A gripper finger carries a replaceable jaw and hangs on two links, each with a fork 13.4 mm wide and a 4 mm pin; the bushes on the pins are 5.5 mm in outside diameter and 3 mm long. With y toward the tip and x away from the opposite finger, the pins lie at (0, 0) and (17.9, -6.5) mm, and the jaw's back is the plane x = -1.3 mm, from y = 8 to 57 mm, with M3 threads at y = 19, 27.5 and 36 mm. The jaw's last 12 mm enters bores and must stay free behind. Grip reaches 290 N at the jaw's end, or 580 N if the other finger carries nothing, in either direction; 8,000 fingers are needed a year.

Bending beside the first jaw screw decides this part. With 580 N acting 38 mm farther out, the moment is 22 N m. A blade 7 mm thick and 13 mm wide, less a 3.4 mm screw hole, has a section modulus of 78 mm³, which gives about 280 MPa if I ignore help from the jaw (240 with the force at the middle of the pad for bores). That is at the yield of 6061-T6, so I use 7075-T6.

The whole outline is one profile, 13 mm thick, milled from plate; it leaves 0.2 mm a side in the forks. The blade ends at y = 44 mm, which frees the last 13 mm of jaw. Toward the pivots it widens, because the moment is still growing there, and a 3.2 mm radius eases its inside corners.

The two pivot eyes are joined by a 10 mm deep bar and bored 5.5 mm right through, so a bush can be pressed in from each side.

CAD program (build123d, mm):

```python
"""Finger. With the strongest grip at the jaw's end, the blade has 140 MPa beside its first screw, and 280 if one finger takes it all."""

import math
from build123d import *

def sin(a):
    return math.sin(math.radians(a))


def cos(a):
    return math.cos(math.radians(a))


def evenly(count, first=0):
    return [first + 360 * k / count for k in range(count)]


def circle_of(radius, angles):
    return [(radius * cos(a), radius * sin(a)) for a in angles]


PIN_PRESS = 0.02
KNUCKLE_AT, INNER_AT = Vector(30.6, 54.9), Vector(12.7, 61.4)  # measured in the gripper; their difference is the step from the finger's first pin, at the origin, to its second
PIVOT = 4
FINGER_T = 13
INNER_W = 39
BUSH_D = 5.5
TIP_X = -6.3
TIP_T = 5
TIP_SCREWS = (19, 27.5, 36)
BLADE_T = 7
BLADE_END = 44
CLEARANCE = {2: 2.4, 2.5: 2.9, 3: 3.4, 4: 4.5, 6: 6.6, 8: 8.5}


def bored(places, d, depth):
    """Flat-bottomed or through holes."""
    add([at * Pos(0, 0, -depth) * Solid.make_cylinder(d / 2, depth) for at in places], mode=Mode.SUBTRACT)


def bar(a, b, r, mode=Mode.ADD):
    """A round-ended bar from a to b, in the open sketch."""
    span = Vector(b) - Vector(a)
    with Locations(Vector(a) + span / 2):
        SlotCenterToCenter(span.length, 2 * r, rotation=math.degrees(math.atan2(span.Y, span.X)), mode=mode)


def inside_corners(sketch):
    """The re-entrant corners of an outline, which a cutter or a die leaves round."""
    face = sketch.face()
    return [v for v in face.vertices() if sum(face.is_inside((v.X + x, v.Y + y)) for x, y in circle_of(0.1, evenly(24, 1))) > 13]


def pin_holes(tight, running, bore):
    for points, d in ((tight, PIVOT - PIN_PRESS), (running, bore)):
        if points:
            bored([Pos(p.X, p.Y, INNER_W) for p in points], d, 2 * INNER_W)


def finger_outline():
    back = TIP_X + TIP_T
    with BuildSketch() as outline:
        bar((0, 0), KNUCKLE_AT - INNER_AT, 5)
        Polygon((back, 0), (11, 0), (back + BLADE_T, 13), (back + BLADE_T, BLADE_END), (back, BLADE_END), align=None)
        fillet(inside_corners(outline), 3.2)
    return outline.sketch


def tip_screws(x):
    return [Pos(x, y, 0) * Rot(0, 90, 0) for y in TIP_SCREWS]


with BuildPart() as finger:
    extrude(finger_outline(), FINGER_T / 2, both=True)
    pin_holes([], [Vector(), KNUCKLE_AT - INNER_AT], BUSH_D)
    bored(tip_screws(TIP_X + TIP_T + BLADE_T), CLEARANCE[3], BLADE_T)

result = finger.part
```
